Please close the side of a machine base. The corner legs are 40 mm square tubes, their outer faces in one plane, with M4 threads at y = 30 and 1220 from the front of the base and at 202 and 572 mm above the floor. Nothing supports the cover in between except a sill from 170 to 210 mm in height, a middle post from 450 to 490 in y, and a rail on each side of the post, from 560 to 600 in height ahead of it and from 580 to 620 behind it. Their outer faces lie in the same plane.

It may reach from 170 to 600 mm in height and from 0 to 1250 in y, and stand up to 20 mm proud of the legs. People will bump it with trolleys and knees, so it shouldn't drum or flap. There is mains equipment behind it, so it needs a place for a welded earth stud. It comes off for service. Two per machine, twelve a year, the same on both sides.

A flat sheet over 1.2 m held at four corners would flap, so I make a shallow pan. The 1.5 mm DC01 blank is laser cut and all four edges are folded back 15 mm. The folds stiffen the edges and rest against the frame, so the only screws needed are the four that the legs offer.

The folds don't quiet the face, though. Left bare, it would be a sheet of about 1.2 x 0.4 m, 13.5 mm clear of the middle post, and would drum when it is bumped. So two pads of self-adhesive damping sheet, 500 x 300 x 2 mm, are stuck on its inside after coating, one on each side of the earth stud. They lie at mid-height and start 50 mm from the stud, which leaves room for its nut and wire. Together they cover about 60% of the face, and the front one clears the middle post by 11.5 mm.

The outside is 1220 x 406 mm, from 15 to 1235 in y and 187 to 593 in height. Each fold stops at the end of its own edge, so the corners stay open by about 3 mm and need no welding.

The 4.5 mm holes sit on the legs' threads, 1190 x 370 mm apart. Because the face stands off the legs, each screw needs a 13.5 mm spacer behind it, or it would dish the sheet. The holes are symmetrical front to rear, so one panel fits both sides. The middle is left plain for the earth stud, which is welded before powder coating.

The part in build123d (millimetres):

```python
"""Lower side panel. Origin: at its middle, in the plane of the legs' outer faces, 625 from the base's front and 390 above the floor; +x points outward."""

from build123d import *

X = Vector(1, 0, 0)
Z = Vector(0, 0, 1)
ON = (Align.CENTER, Align.CENTER, Align.MIN)
CUT = Mode.SUBTRACT
CLEAR = {3: 3.4, 4: 4.5, 5: 5.5, 6: 6.6, 8: 9, 10: 11}
LENGTH = 1250
TUBE = 40
HALF = TUBE / 2
REAR_Y = LENGTH - HALF
WALL_M = 4
PANEL_T = 1.5
PAN_DEPTH = 15
PANEL_INSET = 10
LOW_HOLES_Z = (202, 572)
LOW_PAN_Z, PAN_LAP = (187, 593), 15
LOW_PAN_HOLES_Y = (HALF + PANEL_INSET, REAR_Y - PANEL_INSET)


def about(size, centre=0):
    return (centre - size / 2, centre + size / 2)


def mid(span):
    return sum(span) / 2


def size(span):
    return span[1] - span[0]


def grid(xs, ys, zs):
    """All points with these coordinates; each is one number or several."""
    xs, ys, zs = ([v] if isinstance(v, (int, float)) else v for v in (xs, ys, zs))
    return [(x, y, z) for x in xs for y in ys for z in zs]


def less(values, datum):
    return [v - datum for v in values]


def seats(points, way):
    """A place at each point, with its z along way."""
    return [Plane(origin=point, z_dir=way).location for point in points]


def pegs(d, points, way, length, mode=Mode.ADD):
    with Locations(*seats(points, way)):
        Cylinder(d / 2, length, align=ON, mode=mode)


def holes(d, points, way, depth):
    pegs(d, points, way, depth, CUT)


def plate(plane, outline, thickness, radius=0, mode=Mode.ADD):
    """An outline in that plane, extruded along its normal."""
    with BuildSketch(plane) as sketch:
        Polygon(*outline, align=None)
        if radius:
            fillet(sketch.vertices(), radius)
    extrude(sketch.sketch, thickness, dir=plane.z_dir, mode=mode)


def rectangle(u, v):
    return [(u[0], v[0]), (u[1], v[0]), (u[1], v[1]), (u[0], v[1])]


def bent(start, heading, up, t, r, run, width):
    """Sheet that leaves start along heading, t thick toward up, and width along heading x up.
    run: straight length, angle, straight length, ...; a positive angle bends toward up."""
    point, way, lower, upper = Vector(0, 0), X, [], []
    for k, value in enumerate(run):
        normal = Z.cross(way)
        if k % 2:
            centre = point + normal * (t + r if value > 0 else -r)
            for side, first in ((lower, point), (upper, point + normal * t)):
                side.append(Edge.make_three_point_arc(*(centre + (first - centre).rotate(Axis.Z, value * f) for f in (0, 0.5, 1))))
            point, way = lower[-1] @ 1, way.rotate(Axis.Z, value)
        elif value:
            for side, first in ((lower, point), (upper, point + normal * t)):
                side.append(Edge.make_line(first, first + way * value))
            point += way * value
    ends = [Edge.make_line(lower[k] @ f, upper[k] @ f) for k, f in ((0, 0), (-1, 1))]
    plane = Plane(origin=start, x_dir=heading, z_dir=heading.cross(up))
    extrude(plane * Face(Wire(lower + upper + ends)), width, dir=plane.z_dir)


def flange(start, end, up, t, r, height):
    """A square flange on the edge from start to end; seen from up, the sheet lies to the right of it."""
    edge = Vector(end) - Vector(start)
    bent(start, up.cross(edge.normalized()), up, t, r, (0, 90, height - t - r), edge.length)


def pan_holes(ys, span, heights, x):
    return grid(x, less(ys, mid(ys)), less(heights, mid(span)))


ys = LOW_PAN_HOLES_Y
span = LOW_PAN_Z
heights = LOW_HOLES_Z
windows = ()

face = rectangle(about(size(ys) + 2 * PAN_LAP - 4 * PANEL_T), about(size(span) - 4 * PANEL_T))
corners = [(PAN_DEPTH, y, z) for y, z in face]
with BuildPart() as part:
    plate(Plane.YZ.offset(PAN_DEPTH - PANEL_T), face, PANEL_T)  # two damping pads, 500 x 300 x 2, are stuck on its inside after coating
    for start, end in zip(corners, corners[1:] + corners[:1]):
        flange(start, end, -X, PANEL_T, PANEL_T, PAN_DEPTH)
    holes(CLEAR[WALL_M], pan_holes(ys, span, heights, PAN_DEPTH), -X, PANEL_T)
    for window in windows:
        plate(Plane.YZ.offset(PAN_DEPTH - PANEL_T), window, PANEL_T, mode=CUT)

result = part.part
```
